- Front end of a hand-held percussion massager; it surrounds the moving tip and touches the skin.
- Datum: the barrel's shoulder; lengths run toward the tip.
- Barrel: 48 mm across, with a spigot threaded M40 x 1.5, 10 mm long, the 3 mm next to the shoulder relieved.
- Drive unit: a 30 mm nose that ends at 13 mm.
- Applicator: 15 mm across; its end moves between 23 and 26 mm.
- The head is parked through a 49 mm hole.
- Load: up to 70 N of hand pressure. The blows pass through the applicator.
- It must come off for cleaning, also when oily.
- Skin, oil, wipes. 200 a year.

Skin, oil and a sliding steel tip point to acetal: it is smooth, does not swell in oil, and will not score the applicator. All its surfaces but the spanner holes are round, so it is turned.

The nose is 23 mm long, so the applicator stands out 3 mm and draws back flush. Its 15.4 mm bore leaves 0.2 mm all round. The outside is 48 mm, level with the barrel and small enough for the parking hole, and the front edge is rounded by 10 mm for the skin.

The front wall is 7 mm thick and stays 3 mm clear of the drive unit, so hand pressure goes through the thread and shoulder to the barrel. An oily round cap is hard to grip. Eight blind holes, 4 mm wide and 1.5 mm deep, take a pin spanner without breaking into the thread.

The model, in FreeCAD:

```python
"""Spare nose. z runs from the tip toward the barrel: the applicator's end, fully out, is at 0, and the barrel's shoulder at 26."""

import FreeCAD as App
import Part
from FreeCAD import Vector

SPARE_THREAD = 40
FINE_PITCH = 1.5
SPIGOT_THREAD = 10
SPARE_NOSE = 26
SPARE_BARREL_R = 24
APPLICATOR_D = 15
STROKE = 3


def on_rim(body, count=6, first=15):
    return [body.rotated(Vector(0, 0, 0), Vector(0, 0, 1), first + 360 * k / count) for k in range(count)]


def hole_body(diameter, z, d, depth):
    lead = 0.3  # starts clear of a curved face
    tip = 0.3 * d
    floor = diameter / 2 - depth
    out = Vector(1, 0, 0)
    shank = Part.makeCylinder(d / 2, depth + lead, Vector(floor, 0, z), out)
    point = Part.makeCone(0, d / 2, tip, Vector(floor - tip, 0, z), out)
    return shank.fuse(point)


def threaded_mouth(thread, mouth):
    """Radius and floor of each step of the bore that takes a threaded spigot, from the mouth down."""
    r, end = thread / 2, mouth - SPIGOT_THREAD - 2
    return [(r + 0.2, mouth - 1), (r, end), (r - FINE_PITCH / 2, end - 4)]


def circles(shape, places):
    """The circular edges about z at the given radii and heights."""
    return [
        e for e in shape.Edges
        if isinstance(e.Curve, Part.Circle)
        and any(abs(e.Curve.Radius - r) < 1e-4 and abs(e.Curve.Center.z - z) < 1e-4 for r, z in places)
    ]


NOSE_HOLES = on_rim(hole_body(2 * SPARE_BARREL_R, SPARE_NOSE - 6, 4, 1.5), 8, 22.5)  # for a pin spanner

bore = APPLICATOR_D / 2 + 0.2
edge = 0.3

nose = Part.makeCylinder(SPARE_BARREL_R, SPARE_NOSE - STROKE, Vector(0, 0, STROKE))
for r, z in [(bore, STROKE - 1), *threaded_mouth(SPARE_THREAD, SPARE_NOSE)]:
    nose = nose.cut(Part.makeCylinder(r, SPARE_NOSE + 1 - z, Vector(0, 0, z)))

nose = nose.makeFillet(10, circles(nose, [(SPARE_BARREL_R, STROKE)]))
nose = nose.makeChamfer(edge, circles(nose, [
    (bore, STROKE),
    (SPARE_BARREL_R, SPARE_NOSE),
    (SPARE_THREAD / 2 + 0.2, SPARE_NOSE),
    (bore, SPARE_NOSE - SPIGOT_THREAD - 6),
]))

for hole in NOSE_HOLES:
    nose = nose.cut(hole)

result = nose
Part.show(result)
```
